Drivers should see a printed caution before they open the socket flap of a wall-mounted car charger, so the flap's outer face carries this label. Measured from the socket axis, the flat part of that polycarbonate face runs 58 mm toward the building wall, 52 mm up and 50 mm down, and toward the front it is free for 35 mm, as far as a latch that thumbs press many times a day. The station hangs outdoors in sun and rain at -30 to 50 °C, and 20,000 labels are needed a year.

Sun, rain and passing hands decide the material: polyester film keeps its size when wet and resists rubbing better than paper. At 0.2 mm thick and self-adhesive, it is cut from printed sheet on a steel-rule die.

The label measures 77 × 36 mm and sits in the upper half of the flap, from 13 to 49 mm above the socket axis, where a standing driver reads it more easily. It ends 10 mm short of the latch, so thumbs do not keep catching its edge. Toward the wall it stops 6 mm before the flap's rounded edge, and at the top over 3 mm before it, so all the adhesive lies on flat plastic. The corners have a 2.5 mm radius, because sharp ones peel first.

The model, in CadQuery:

```python
"""Caution label."""

import cadquery as cq

LABEL_T = 0.2  # self-adhesive polyester, without its print


def plain_label(x0, x1, y0, y1):
    return (
        cq.Workplane("XY", origin=((x0 + x1) / 2, (y0 + y1) / 2, 0))
        .rect(x1 - x0, y1 - y0)
        .extrude(LABEL_T)
        .edges("|Z")
        .fillet(2.5)
    )


result = plain_label(-25, 52, 13, 49)
```
